The final drive of a rover's track is a 2:1 step by ISO 606 08B-1 roller chain from a 15-tooth pinion, and this is the driven wheel. It slides onto a hexagonal shaft of 27 mm across flats, passes on 72 Nm and at times 150 Nm at 75 rpm, and must keep a track sprocket's face 19 mm to one side of the chain's plane. A closed case surrounds it, 142 mm across and 28 mm wide inside, with a slot 49 mm wide on each side for whatever follows the shaft; two wheels are needed, and they start work at -30 °C.

Twice 15 teeth makes 30, on a pitch diameter of 121.5 mm, which leaves room for the chain in the case. At 150 Nm the chain pulls 150 / 0.061 = 2.5 kN, and the teeth are C45, turned from bar and then milled, 7.2 mm wide to suit the chain. The chain's inner plates, 7.75 mm apart, leave them only 0.3 mm on each side, so that with square edges a wheel set slightly out of line would catch the plates. Before the teeth are milled, both sides of the rim are therefore turned away on a radius of 13 mm, by 1.6 mm at the tips, which are left 4 mm wide and have 1.9 mm on each side to lead the chain on.

The hub does a second job. It reaches 19 mm to each side of the chain's plane, so that its end face locates the sprocket and no loose spacer is needed. At 46 mm it passes the case's slots with 1.5 mm on each side.

A broached hexagon of 27.2 mm slides on the shaft and carries the torque without a key. One M6 set screw, 10 mm beside the chain's plane and clear of the teeth, stops the wheel from wandering.

The part in build123d (millimetres):

```python
"""Chain wheel."""

import math
from functools import cache
from build123d import *

def polar(radius, angle):
    return Vector(radius * math.cos(math.radians(angle)), radius * math.sin(math.radians(angle)))


WINDOW_U = 115
TOOTH_W = 36
SPROCKET_W = 48
SPROCKET_U = WINDOW_U + TOOTH_W / 2 - SPROCKET_W
HEX = 27
HEX_PLAY = 0.2
CHAIN_P = 12.7
WHEEL_TEETH = 30
ROLLER_SEAT = 4.3
CHAIN_TOOTH = 7.2
CHAIN_TIP = 4  # height of a tooth over the line between its two rollers
SIDE_R = 13
SIDE_RELIEF = 1.6  # on each side, at the tips
CHAIN_U = 66
WHEEL_HUB = 46


def chain_teeth(count):
    """A roller chain sprocket with a roller's seat on the x axis."""
    radius, flank, tip = CHAIN_P / 2 / math.sin(math.pi / count), CHAIN_P - ROLLER_SEAT, CHAIN_TIP
    with BuildSketch() as sketch:
        with BuildLine():
            for k in range(count):
                angle = 360 * k / count
                a, b, chord = polar(radius, angle), polar(radius, angle + 360 / count), angle + 90 + 180 / count
                rise = math.degrees(math.asin(tip / flank))
                tips = b - polar(flank, chord + rise), a + polar(flank, chord - rise)
                ThreePointArc(a - polar(ROLLER_SEAT, chord - 360 / count), polar(radius - ROLLER_SEAT, angle), a + polar(ROLLER_SEAT, chord))
                RadiusArc(a + polar(ROLLER_SEAT, chord), tips[0], -flank)
                Line(*tips)
                RadiusArc(tips[1], b - polar(ROLLER_SEAT, chord), -flank)
        make_face()
    return sketch.sketch


def chain_rim(count):
    """The half section of the disc that the teeth are milled from; its sides fall away toward the tips, to lead the chain on."""
    tip, half = CHAIN_P / 2 / math.tan(math.pi / count) + CHAIN_TIP, CHAIN_TOOTH / 2
    relieved, whole = (math.sqrt(deep * (2 * SIDE_R - deep)) for deep in (SIDE_RELIEF, half))
    flat = tip - relieved
    with BuildSketch(Plane.XZ) as sketch:
        with BuildLine():
            Polyline((flat, -half), (0, -half), (0, half), (flat, half))
            RadiusArc((flat, half), (flat + whole, 0), SIDE_R)
            RadiusArc((flat + whole, 0), (flat, -half), SIDE_R)
        make_face()
    return sketch.sketch


SET_SCREW_Z = -10


@cache
def make_chain_wheel():
    half = SPROCKET_U - CHAIN_U
    with BuildPart() as part:
        extrude(chain_teeth(WHEEL_TEETH), amount=CHAIN_TOOTH, both=True)
        revolve(chain_rim(WHEEL_TEETH), Axis.Z, mode=Mode.INTERSECT)
        Cylinder(WHEEL_HUB / 2, 2 * half)
        Hole((HEX - 1) / 2)
        with BuildSketch():
            RegularPolygon((HEX + HEX_PLAY) / 2, 6, major_radius=False)
        extrude(amount=half, both=True, mode=Mode.SUBTRACT)
        with Locations((0, WHEEL_HUB / 2, SET_SCREW_Z)):
            Cylinder(3, WHEEL_HUB - HEX + 2, rotation=(90, 0, 0), mode=Mode.SUBTRACT)
    return part.part


result = make_chain_wheel()
```
